Sixteen of our spacecraft's fold-out hinges need a bearing, so sixteen a year. Each hinge opens once, in vacuum, between -100 and 100 °C, perhaps after years folded.

Measure from the hinge's middle along its axis. The moving half is aluminium, with two cheeks between 28 and 36 mm on each side, bored 20 mm. The fixed half's cheeks begin at 36.2 mm. A stainless pin passes through everything; with its dry film it measures 7.97 mm. Between the moving cheeks lies a torsion spring, whose inside shrinks to about 22 mm when the hinge is folded. It must be kept round the axis without binding.

At engine ignition the pin presses on the two moving cheeks with up to 5.9 kN in all.

One sleeve can do two jobs here: line both cheeks, and carry the spring between them. So it is a single tube 72 mm long instead of two short bushes. It ends flush with the moving cheeks, 0.2 mm short of the fixed ones.

Phosphor bronze runs well against a filmed stainless pin. Each cheek takes 2.95 kN on 8 x 8 mm, or 46 MPa, which it bears easily.

The bore is 8.05 mm, so the pin has 0.08 mm of play. Both cheeks share a bore that is drilled and reamed in one chucking, and so lie in line. Outside it is 20.04 mm, a press fit. At 100 °C aluminium outgrows bronze by about 0.009 mm over that diameter, so the grip stays. The wound-up spring keeps some 2 mm of room on the diameter. Edges are broken by 0.5 mm, to lead the bush in.

CAD program (OpenSCAD, mm):

```openscad
// Hinge bush.

$fn = 96;

PRESS = 0.04;
LUG_Y = [28, 36];
PIN_D = 8;
BUSH_D = 20;
BUSH_PLAY = 0.05;

half_length = LUG_Y[1];

// A plain round sleeve, with its corners broken by edge.
module sleeve(inner, outer, z0, z1, edge = 0.3) {
    rotate_extrude()
        polygon([
            [inner + edge, z0],
            [outer - edge, z0],
            [outer, z0 + edge],
            [outer, z1 - edge],
            [outer - edge, z1],
            [inner + edge, z1],
            [inner, z1 - edge],
            [inner, z0 + edge]
        ]);
}

sleeve((PIN_D + BUSH_PLAY) / 2, (BUSH_D + PRESS) / 2, -half_length, half_length, 0.5);
```
